We need a part that holds the outer ring of a crossed roller bearing in a robot's joint housing. The bearing is 50 × 66 × 8 mm. Its inner ring ends at 57 mm diameter and its outer ring begins at 57.4.

Take the bearing's exposed face as datum. The housing's floor round it lies 0.15 mm lower and is open to 81 mm diameter. A 55 mm shaft shoulder turns through the middle, and an 84 mm flange turns 6 mm above the datum. Along the axis the joint may push with up to 940 N, 1.2 times the robot's weight, either way. The outer ring must have no play, and the joint has to come apart for service. Sixteen a year.

The outer ring stands 0.15 mm proud, so a flat ring screwed to the housing's floor nips it without a shim. I turn it from 7075 bar, 80 mm outside and 3 mm thick, then drill it.

The bore is 61 mm. That covers 2.5 mm of the outer ring all round and stays 2 mm clear of the inner ring, which turns.

Six M3 screws on a 73 mm circle share the 940 N at 157 N each. The circle leaves metal between the threads and the 66 mm bearing seat. With low button heads, 1.65 mm high, the stack reaches 4.65 mm above the bearing and clears the turning flange by 1.35 mm. A threaded ring would need a large fine thread in every housing; six small tapped holes are simpler at this number.

CAD program (FreeCAD, mm):

```python
"""Bearing retainer. Clamps a crossed roller bearing's outer ring."""

import FreeCAD as App
import Part
from FreeCAD import Vector
from math import cos, radians, sin

EDGE_BREAK = 0.3
CLEAR = {3: 3.4, 4: 4.5, 5: 5.5, 6: 6.6}

ROLLER_OUTSIDE = 66  # crossed roller bearing CRBS 508, 50 x 66 x 8, sealed
LIP = 5
RETAINER_D = 80
RETAINER_T = 3
RETAINER_PCD = 73


def polar(r, angle):
    return r * cos(radians(angle)), r * sin(radians(angle))


def bolt_circle(d, count, first=0):
    return [polar(d / 2, first + 360 * k / count) for k in range(count)]


def turned(*corners):
    """The half section of a turned piece, from (diameter, z)."""
    points = [Vector(d / 2, 0, z) for d, z in corners]
    return Part.Face(Part.makePolygon(points + points[:1]))


def ring(bore_d, outside, z0, z1, edge=EDGE_BREAK):
    return turned(
        (bore_d + 2 * edge, z0),
        (outside - 2 * edge, z0),
        (outside, z0 + edge),
        (outside, z1 - edge),
        (outside - 2 * edge, z1),
        (bore_d + 2 * edge, z1),
        (bore_d, z1 - edge),
        (bore_d, z0 + edge),
    )


RETAINER_HOLES = bolt_circle(RETAINER_PCD, 6)

section = ring(ROLLER_OUTSIDE - LIP, RETAINER_D, 0, RETAINER_T)
retainer = section.revolve(Vector(0, 0, 0), Vector(0, 0, 1), 360)
retainer = retainer.cut(
    [Part.makeCylinder(CLEAR[3] / 2, RETAINER_T, Vector(x, y, 0)) for x, y in RETAINER_HOLES]
)

result = retainer
Part.show(result)
```
